- Carries the two copper contact strips by which a robot charges when it backs into its dock: 29.2 V, 7 A.
- Strips: 86 × 12 × 2 mm, level, centred 112 and 135 mm above the floor. Each has two M3 studs, at 24 mm either side of the middle, with nuts and cable lugs behind.
- The strips' outer faces must stand 28 mm behind a flat steel bracket, on which this part is mounted. The bracket is 92 mm wide and has 3.8 mm holes 39 mm either side of the middle, 123.5 mm up, reached from its far side, and a 62 × 40 window for cables.
- It passes through an opening in the robot's skin, 101 mm wide, from 98.5 to 151.5 mm above the floor.
- Load: the robot leans on the dock with up to 115 N.
- Knocks, and wet disinfectant. Build: 600 a year.

The strips need an insulating face 26 mm off the bracket, with room behind for nuts and lugs. That's an open box, moulded in ABS. I take a V0 grade because a loose 7 A joint gets hot.

It measures 100 × 52 mm, which leaves 0.5 mm all round in the skin's opening. The face is 3 mm thick and the walls 2.5, tapering toward the face so that it leaves the mould. The upper and lower walls stand on the bracket and take the docking push: 115 N over some 400 mm² is 0.3 MPa.

Four 3.4 mm holes take the studs. Two bosses run back from the face to the bracket for 3.5 mm thread-forming screws, driven from inside, so no screw shows or gets wet. Their pilot holes stop short of the outside. The front edges are rounded by 2.5 mm against knocks.

CAD program (FreeCAD, mm):

```python
"""Charge carrier. The origin is on the floor, 200 ahead of the bracket face on which it is mounted; z is up, and the strips face -y."""

import FreeCAD as App
import Part
from FreeCAD import Vector
import math

CLEAR = {3: 3.4, 4: 4.5, 5: 5.5, 6: 6.6}
PILOT_D, BOSS_D = 2.8, 7.6  # bosses for 3.5 thread-forming screws
WALL = 3


def pair(x, y):
    return [(x, y), (-x, y)]


CARRIER_W, CARRIER_Z, CARRIER_Y = 100, (99, 151), -226
STRIP_Z = (112, 135)
STUD_X = 24
CARRIER_SCREWS = pair(39, 123.5)
REAR_Y = -200


def oblong(w, h, r, at, y):
    """A rectangle with corner radius r, across the robot at y."""
    u, v = w / 2 - r, h / 2 - r
    arcs = []
    for cx, cz, start in [(u, v, 0), (-u, v, 90), (-u, -v, 180), (u, -v, 270)]:
        angles = [math.radians(start + a) for a in (0, 45, 90)]
        arcs.append([Vector(at[0] + cx + r * math.cos(a), y, at[1] + cz + r * math.sin(a)) for a in angles])
    edges = []
    for i, points in enumerate(arcs):
        edges.append(Part.Arc(*points).toShape())
        edges.append(Part.LineSegment(points[2], arcs[(i + 1) % 4][0]).toShape())
    return Part.Wire(edges)


def taper(first, second):
    return Part.makeLoft([first, second], True, True)


at, h = (0, sum(CARRIER_Z) / 2), CARRIER_Z[1] - CARRIER_Z[0]
FRONT = Vector(0, -1, 0)

part = taper(oblong(CARRIER_W, h, 9.5, at, REAR_Y), oblong(CARRIER_W - 0.8, h - 0.8, 9.1, at, CARRIER_Y))
front_edges = [e for e in part.Edges if all(abs(v.Y - CARRIER_Y) < 1e-4 for v in e.Vertexes)]
part = part.makeFillet(2.5, front_edges)
part = part.cut(taper(oblong(CARRIER_W - 5, h - 5, 7, at, REAR_Y), oblong(CARRIER_W - 5.8, h - 5.8, 6.6, at, CARRIER_Y + WALL)))

bosses, cuts = [], []
for x, z in CARRIER_SCREWS:
    base = Vector(x, REAR_Y, z)
    bosses.append(Part.makeCone((BOSS_D - 0.6) / 2, BOSS_D / 2, REAR_Y - CARRIER_Y - 1, base, FRONT))
    cuts.append(Part.makeCone(PILOT_D / 2, (PILOT_D - 0.45) / 2, REAR_Y - CARRIER_Y - 2.2, base, FRONT))
for x, z in [p for z in STRIP_Z for p in pair(STUD_X, z)]:
    cuts.append(Part.makeCylinder(CLEAR[3] / 2, WALL + 2, Vector(x, CARRIER_Y + WALL + 1, z), FRONT))

part = part.multiFuse(bosses).removeSplitter()
result = part.cut(cuts)
Part.show(result)
```
